- Junction box at the rear of a hanging nut runner, where the plant's supply is split among five drives, two lamps and a control console.
- It sits against the tab of a 10 mm lid. The tab is 45 mm wide, on the vertical centre line, and ends 10 mm above the box's centre; the rest of the box's front is free. Two M10 screws go through both into a rail, on the vertical centre line, 5 and 37 mm below the box's centre.
- From above: a size 24 B connector, with a cut-out of 112 by 36 mm and four M4 screws at 130 by 32 mm.
- From below: five 16 mm cables in M25x1.5 glands, 29 mm across flats.
- One lamp cable from each side, in an M12x1.5 gland.
- From the front: a 12 mm console cable in an M20x1.5 gland. Its cores go on to a control socket with an M20x1.5 stem, reached from the right.
- An M5 earth point inside. Fitters wire it from the rear.
- Dusty hall; 20 a year.

Ten cable entries decide this box. In folded sheet each gland would need a nut inside, where the wiring is. I mill it from a block of 6061 with 6 mm walls, so the glands screw straight into the metal. At 20 a year a casting mould would never pay.

The box is 170 mm wide, 110 high and 80 deep. The width follows from the connector's 130 mm screw spacing plus room at its ends.

Five M25 glands in one row at 29 mm would touch with their hexagons. They stand in two staggered rows, 32 mm apart, which puts neighbours 43 mm from each other.

The whole rear is open for wiring. The pocket's corners have a 12 mm radius, which leaves about 3 mm of metal between the pocket and each M4 cover thread. The earth screw goes into the floor, clear of the two M10 heads.

CAD program (build123d, mm):

```python
"""Panel box.

The origin is the middle of the front face, which meets the lid. X points up, Y to the right as seen from the front, Z to the open rear.
RAIL_BOTTOM, BOX_SCREWS_X and BOX_X are heights above the nut runner's roll axis.
"""

from collections import namedtuple
from functools import cache
from math import radians, tan
from build123d import *

P = namedtuple("P", "d z c r", defaults=(0, 0))
PITCH = {3: 0.5, 4: 0.7, 5: 0.8, 6: 1.0, 8: 1.25, 10: 1.5, 12: 1.75, 16: 2.0}
TAP_DRILL = {3: 2.5, 4: 3.3, 5: 4.2, 6: 5.0, 8: 6.8, 10: 8.5, 12: 10.2}
CLEAR = {3: 3.4, 4: 4.5, 5: 5.5, 6: 6.6, 8: 9.0, 10: 11.0, 12: 13.0}
DRILL_POINT = 140
SPINDLE_COUNT = 5
RAIL_BOTTOM = 240
BOX_SCREWS_X = (258, 290)
BOX_H = 110
BOX_W = 170
BOX_L = 80
BOX_WALL = 6
BOX_X, BOX_R, BOX_ROOM_R, BOX_SCREW_IN, BOX_THREAD_DEPTH = RAIL_BOTTOM + BOX_H / 2, 4, 12, 6, 11
GLAND_Z, GLAND_PITCH, GLAND_THREAD = (56, 24), 29, (25, 1.5)  # two staggered rows
CONSOLE_THREAD, CONSOLE_ENTRY, CONTROL_SOCKET_X, CONTROL_SOCKET_Z = (20, 1.5), (-29, -45), 20, 60
SIDE_GLAND_THREAD, SIDE_GLAND_X, LAMP_GLAND_Z = (12, 1.5), -25, 28
TRUNK_Z, TRUNK_L, TRUNK_W, TRUNK_R, TRUNK_SCREWS = 33, 112, 36, 4.5, (130, 32)  # panel cut-out for a size 24 B housing
EARTH_STUD = (-5, 60)


def point_length(d):
    return d / 2 / tan(radians(DRILL_POINT / 2))


def core_depth(m, depth):
    """How deep the core hole of a blind thread goes."""
    return depth + 1.5 * PITCH[m] + 0.25


class BlindHole(BasePartObject):
    """A hole down from the current place, over a narrower core hole that ends in the drill's point."""

    def __init__(self, d, depth, core_d, core):
        outline = [P(0, -core - point_length(core_d)), P(core_d, -core), P(core_d, -depth), P(d, -depth), P(d, 0), P(0, 0)]
        face = Face(Wire.make_polygon([(p.d / 2, 0, p.z) for p in dict.fromkeys(outline)]))
        super().__init__(Solid.revolve(face, 360, Axis.Z), mode=Mode.SUBTRACT)


class TappedHole(BlindHole):
    def __init__(self, m, depth):
        super().__init__(m, depth, TAP_DRILL[m], core_depth(m, depth))


def row(count, pitch):
    return [(k - (count - 1) / 2) * pitch for k in range(count)]


def radial(angle, r, z, across=0):
    """A place on the top, bottom or a side of the box, with Z pointing outward and X to the rear."""
    return Rot(0, 0, angle) * Plane((r, across, z), x_dir=(0, 0, 1), z_dir=(1, 0, 0)).location


FACING_FRONT = Rot(180, 0, 0)
SIDES = (1, -1)  # right and left


def corner_screws(length, width):
    return [(x, y) for x in row(2, length - 2 * BOX_SCREW_IN) for y in row(2, width - 2 * BOX_SCREW_IN)]


def open_box(length, width, height):
    """A milled box, with a thread for its cover in each corner."""
    with BuildPart() as box:
        with BuildSketch():
            RectangleRounded(length, width, BOX_R)
        extrude(amount=height)
        with BuildSketch(Plane.XY.offset(BOX_WALL)):
            RectangleRounded(length - 2 * BOX_WALL, width - 2 * BOX_WALL, BOX_ROOM_R)
        extrude(amount=height, mode=Mode.SUBTRACT)
        with Locations(*[(*p, height) for p in corner_screws(length, width)]):
            TappedHole(4, BOX_THREAD_DEPTH)
    return box.part


GLANDS = [radial(180, BOX_H / 2, GLAND_Z[k % 2], -y) for k, y in enumerate(row(SPINDLE_COUNT, GLAND_PITCH))]
SIDE_GLANDS = [radial(side * 90, BOX_W / 2, LAMP_GLAND_Z, -side * SIDE_GLAND_X) for side in SIDES]
CONSOLE_INLET, CONTROL_SEAT = Pos(*CONSOLE_ENTRY) * FACING_FRONT, radial(90, BOX_W / 2, CONTROL_SOCKET_Z, -CONTROL_SOCKET_X)
TRUNK = radial(0, BOX_H / 2, TRUNK_Z)
TRUNK_HOLES = [(x, y) for x in row(2, TRUNK_SCREWS[1]) for y in row(2, TRUNK_SCREWS[0])]


@cache
def make_panel_box():
    with BuildPart() as box:
        add(open_box(BOX_H, BOX_W, BOX_L))
        with BuildSketch(Plane(TRUNK)):
            RectangleRounded(TRUNK_W, TRUNK_L, TRUNK_R)
        extrude(amount=-BOX_WALL, mode=Mode.SUBTRACT)
        with Locations([TRUNK * Pos(*p) for p in TRUNK_HOLES]):
            Hole(4 / 2, BOX_WALL)
        with Locations(GLANDS):
            Hole(GLAND_THREAD[0] / 2, BOX_WALL + 2)
        with Locations(SIDE_GLANDS):
            Hole(SIDE_GLAND_THREAD[0] / 2, BOX_WALL)
        with Locations(CONSOLE_INLET, CONTROL_SEAT):
            Hole(CONSOLE_THREAD[0] / 2, BOX_WALL)
        with Locations(*[(x - BOX_X, 0) for x in BOX_SCREWS_X]):
            Hole(CLEAR[10] / 2, BOX_WALL)
        with Locations(EARTH_STUD):
            Hole(5 / 2, BOX_WALL)
    return box.part


result = make_panel_box()
```
